Between a toy robot's head and its cap sits a round collar. It carries the cap and helps to keep the two halves of the head together. Datum: centre of the head's top, on the front half's outer face.

- The head is 24.8 wide and 23.4 deep. Its top is flat over 20.4 × 20.2 and rounded beyond that.
- Both halves are 0.25 mm sheet. The rear half's top lies 0.29 lower than the front's.
- Each half has two slots, 0.7 × 2.5 with the long side tangential, at radius 10.9 and at 45° to the front.
- The cap is 19.4 across. Its four tabs, 2.2 wide, 0.25 thick and 1.6 long when folded inward, come down at front, rear, left and right, at radius 9.6.
- Someone may lift the toy by the cap: 0.9 N.
- Up to 8 high; 30,000 a year.

Lifting needs almost no strength, so the work here is in joining three pieces that don't share a level. I draw the collar as a stepped cup from 0.25 mm DC01, in two draws, and paint it black.

The lower bead is 22.2 mm across and 2.2 high, which puts its wall over the head's slots. Above it the cup narrows to 21 mm and ends 3.4 mm up. That leaves a flat 20 mm wide for the 19.4 mm cap, and enough depth beneath for the cap's tabs to fold.

Four slots of 0.7 × 2.5 mm in the top take those tabs. Four tabs under the rim enter the head, two in each half, so the collar ties the halves together. The rear pair is 0.29 longer to reach the lower sheet.

At 45° the tabs meet the flat of the head. Straight ahead, the rim overhangs the rounded edge and leaves a gap of up to 0.35 mm; at the rear, over the lower sheet, it grows to 0.64.

The part in CadQuery (millimetres):

```python
"""Collar. Carries the cap; two of its tabs enter each half of the head."""

from math import degrees
import cadquery as cq

TIN = 0.25
TAB_W = 2.2
TAB_L = 1.6
TAB_R = 0.15
SLOT_W, SLOT_PLAY, LAP_PLAY = 0.6, 0.3, 0.04
CAP_D = 19.4
COLLAR_D, COLLAR_H, BEAD_H, BEAD_R, COLLAR_TOP_D, COLLAR_EDGE = 22.2, 3.4, 2.2, 1, 21, 0.5
COLLAR_TAB_ANGLES = (45, 135, 225, 315)
REAR_STEP = TIN + LAP_PLAY  # the rear of the head slides into its front


def round_tab(radius, angle, through, length=TAB_L):
    """A tab under the rim of a round wall, folded inward."""
    straight = through - TAB_R
    spread = degrees(TAB_W / (radius - TIN / 2))
    return (
        cq.Workplane("XZ")
        .moveTo(radius, 0)
        .vLine(-straight)
        .tangentArcPoint((-TAB_R - TIN, -TAB_R - TIN))
        .hLine(-length)
        .vLine(TIN)
        .hLine(length)
        .tangentArcPoint((TAB_R, TAB_R))
        .vLine(straight)
        .close()
        .revolve(spread, (0, 0, 0), (0, 1, 0))
        .rotate((0, 0, 0), (0, 0, 1), angle - spread / 2)
    )


def drum(radius, height, edge, inset, reach):
    """A round cup's form with a rounded top edge, `inset` smaller all over, running `reach` below its rim."""
    return (
        cq.Workplane("XY", origin=(0, 0, -reach))
        .circle(radius - inset)
        .extrude(reach + height - inset)
        .faces(">Z")
        .edges()
        .fillet(edge - inset)
    )


CAP_SLOT_R = (CAP_D - TIN) / 2 - 0.08
ROUND_SLOT = (SLOT_W + 0.1, TAB_W + SLOT_PLAY)  # for a tab of a round wall


def collar_form(inset, reach=0.0):
    bead = drum(COLLAR_D / 2, BEAD_H, BEAD_R, inset, reach)
    return bead.union(drum(COLLAR_TOP_D / 2, COLLAR_H, COLLAR_EDGE, inset, -1))


cap_slots = (
    cq.Workplane("XY", origin=(0, 0, COLLAR_H))
    .polarArray(CAP_SLOT_R, 0, 360, 4)
    .rect(*ROUND_SLOT)
    .extrude(-2 * TIN)
    .edges("|Z")
    .fillet(0.15)
)

collar = collar_form(0).cut(collar_form(TIN, 1)).cut(cap_slots)
for angle in COLLAR_TAB_ANGLES:
    collar = collar.union(round_tab(COLLAR_D / 2, angle, TIN + REAR_STEP * (angle < 180)), clean=False)

result = collar
```
